- A generator's lid, 11 kg, rides on two swinging links and two fixed guide pins. The pins' heads leave the lid's rails 0.5 mm of sideways play each way. This is the link at the air-intake end.
- Datum: the foot pivot. With the lid shut, the head pivot lies 230 mm forward and 24 mm up. The link swings 112° up and back from there.
- Foot: a fixed 8 mm shoulder, 4 mm long, on a bracket, with a 0.4 mm thrust washer between link and bracket. The bracket is on the inboard side. Its front end lies 50 mm forward of the pivot and reaches from 24 mm below it to 15 mm above.
- Head: an 8 mm shoulder on the lid's rail. The rail's face is 4 mm outboard of the link.
- Load: the lid's 108 N, shared with the other supports. The open lid should not sway sideways when a hand or the wind pushes it.
- Outdoors under the lid, -20 to 40 °C.
- 20,000 a year.

Pinned at both ends, the link only takes push and pull along its length. Even with the lid's whole 108 N on it, the section through a pivot hole sees 108 / (3 × (20 - 8.2)) = 3 MPa. Sideways stiffness decides the shape instead.

A flat strip of 20 × 3 mm has only 20 × 3³ / 12 = 45 mm⁴ against sideways bending. I fold a 16 mm flange along one edge, which raises that to some 2,200 mm⁴ wherever the flange runs, for no extra part. Galvanised steel is pierced, blanked and flanged in a press.

The flange points inboard, because the rail passes 4 mm away on the other side. It begins 58 mm from the foot pivot. The bracket's farthest front corner is 55 mm away, so the flange clears it through the whole swing.

The 58 mm left flat at the foot still has only 45 mm⁴, and it governs. Held square at the foot, the link gives 0.26 mm at its head per newton of sideways push, against 0.44 mm for the plain strip. So the links alone would not keep the open lid from swaying: the heads of the guide pins do that.

The pivots are 231.2 mm apart, in 8.2 mm holes. With 3 mm of link and 0.4 mm of washer on a 4 mm shoulder, 0.6 mm of play remains and the screw can be tightened without binding the joint.

The model, in OpenSCAD:

```openscad
// Intake hinge link. The foot pivot is at the origin, in the middle of the
// sheet; x runs to the head pivot and -z points inboard. With the lid shut,
// x points forward and y down.

$fn = 96;

LINK_FOOT = [154, 714];
LINK_HEAD = [-76, 738];
LINK_T = 3;
LINK_W = 20;
LINK_FLANGE = 16;
PIVOT_D = 8;
LINK_LENGTH = norm(LINK_FOOT - LINK_HEAD);

edge = LINK_W / 2;
flange_start = 58;
flange_end = LINK_LENGTH - 8;
flange_low = LINK_T / 2 - LINK_FLANGE;
corner_r = 3;
eps = 0.01;

// A slot along x between the centres of its round ends.
module slot(width, length) {
    hull()
        for (x = [0, length])
            translate([x, 0]) circle(d = width);
}

function arc(centre, radius, from, to, steps = 24) =
    [for (i = [0 : steps])
        let (a = from + (to - from) * i / steps)
        centre + radius * [cos(a), sin(a)]];

// The section of bent sheet, in (y, z). The inside radius is one thickness.
module folded(thickness, low) {
    centre = [edge, -1.5 * thickness];
    polygon(concat(
        [[edge - 1, thickness / 2]],
        arc(centre, 2 * thickness, 90, 0),
        [[edge + 2 * thickness, low], [edge + thickness, low]],
        arc(centre, thickness, 0, 90),
        [[edge - 1, -thickness / 2]]
    ));
}

// The flange's outline, in (x, z), with its free corners rounded.
module flange_outline() {
    hull() {
        for (x = [flange_start + corner_r, flange_end - corner_r])
            translate([x, flange_low + corner_r]) circle(r = corner_r);
        translate([flange_start, 0])
            square([flange_end - flange_start, LINK_T]);
    }
}

module flange() {
    intersection() {
        translate([flange_start - 1, 0, 0])
            rotate([90, 0, 90])
                linear_extrude(flange_end - flange_start + 2)
                    folded(LINK_T, flange_low - eps);
        translate([0, edge + 2 * LINK_T + 1, 0])
            rotate([90, 0, 0])
                linear_extrude(2 * LINK_T + 3)
                    flange_outline();
    }
}

difference() {
    union() {
        translate([0, 0, -LINK_T / 2])
            linear_extrude(LINK_T)
                slot(LINK_W, LINK_LENGTH);
        flange();
    }
    for (x = [0, LINK_LENGTH])
        translate([x, 0, -LINK_T])
            cylinder(d = PIVOT_D + 0.2, h = 2 * LINK_T);
}
```
